A gearbox drives two cranks, one on each side, through this part. The torque reverses all the time, and knocking is not allowed.

Distances run along the axis from the gearbox's middle, alike on both sides.

- Gearbox hollow shaft: bore 50 mm, out to 98.
- A loose spacer ring from 98 to 131.
- Crank: bore 50 from 131 to 198. Its end plate, from 198 to 210, has a 17.5 mm hole for an M16 screw, which pulls the crank inward with up to 119 kN. Nothing but the spacer may stop the crank's travel.
- Hollow shaft and crank hubs (143 to 198) have keyways 14 wide and 3.8 deep. In line with them, each crank's inner plate (131 to 143) has a notch 16 wide and 5 deep, which lets the key pass. Both cranks must point the same way.
- Worst load at each crank, 170 out: 18 kN across, 1100 N m of bending and 2100 N m of torque.
- Indoors, 120 a year.

The highest stress lies where the shaft leaves the hollow shaft, 98 mm out. Bending there is 18 kN × 72 mm + 1100 = 2400 N m, or 195 MPa. The screw adds 61 MPa of tension and the torque 86 of shear, about 300 MPa together. That calls for 42CrMo4, turned and then ground on its diameter.

The keyways keep away from that place. The middle one is 160 mm long and ends 80 out; the crank keyways start at 137. Between them the full 50 mm section is left.

All three keyways lie in one line, so that the cranks agree. They are a tight fit on the keys, and each flank is held within 0.01 mm of its place, which means milling them in one set-up.

The shaft is 394 mm long and ends 1 mm short of each end plate. The M16 screw thus clamps the crank and never the shaft's end. Threads reach 36 mm deep, behind centres for grinding. A 60° cone from 17 mm to the 16 mm thread would be only 0.9 mm deep, too little to carry the shaft. The centres therefore follow DIN 332 D for M16: the cone opens from 17 to 23 mm at the mouth and is 5.2 mm deep, and a 17 mm relief behind it keeps the grinder's centre off the thread, which starts 12 mm in. The screw is 45 mm long. Less its 4 mm washer, the 12 mm end plate and the 1 mm gap, it reaches 28 mm into the shaft and grips 16 mm of thread: one diameter, which is enough in 42CrMo4.

CAD program (CadQuery, mm):

```python
"""Output shaft."""

from math import radians, tan
import cadquery as cq

CHAMFER = 0.5
SHAFT_D, SHAFT_PLAY, SHAFT_END_GAP, SHAFT_SCREW = 50, 0.02, 1, (16, 45)  # the shaft ends short of the outer webs
KEY_W = 14
KEY_H = 9
KEY_IN_SHAFT = 5.5
KEY_SEAT = KEY_W - 0.04
HUB_KEY, WHEEL_KEY = 56, 160
END_THREAD, END_HOLE, END_CORE, END_CENTRE, END_RELIEF = 36, 45, 14, 23, (17, 12)  # DIN 332 D M16; the relief's diameter, and its depth from the end
WEB_T = 12
WEB_Z = 131
HUB_L = 55
HUB_Z = WEB_Z + WEB_T
OUTER_WEB_Z = HUB_Z + HUB_L
SHAFT_END = OUTER_WEB_Z - SHAFT_END_GAP
HUB_KEY_Z = SHAFT_END - 4 - HUB_KEY / 2


def about_x(*half):
    """The corners of an outline that is symmetric about the x axis."""
    return [*half, *[(x, -y) for x, y in reversed(half)]]


r, thread = (SHAFT_D - SHAFT_PLAY) / 2, SHAFT_SCREW[0] / 2
half = [(r, SHAFT_END - CHAMFER), (r - CHAMFER, SHAFT_END),
        (END_CENTRE / 2, SHAFT_END), (END_RELIEF[0] / 2, SHAFT_END - (END_CENTRE - END_RELIEF[0]) / 2 / tan(radians(30))),
        (END_RELIEF[0] / 2, SHAFT_END - END_RELIEF[1]), (thread, SHAFT_END - END_RELIEF[1]), (thread, SHAFT_END - END_THREAD),
        (END_CORE / 2, SHAFT_END - END_THREAD), (END_CORE / 2, SHAFT_END - END_HOLE), (0, SHAFT_END - END_HOLE - END_CORE / 2 * tan(radians(20)))]
shaft = cq.Workplane("XZ").polyline(about_x(*half)).close().revolve(360, (0, 0, 0), (0, 1, 0))

key_seats = (
    cq.Workplane(cq.Plane((KEY_IN_SHAFT - SHAFT_D / 2, 0, 0), (0, 0, 1), (-1, 0, 0)))
    .slot2D(WHEEL_KEY, KEY_SEAT)
    .pushPoints([(HUB_KEY_Z, 0), (-HUB_KEY_Z, 0)])
    .slot2D(HUB_KEY, KEY_SEAT)
    .extrude(KEY_H)
)

result = shaft.cut(key_seats)
```
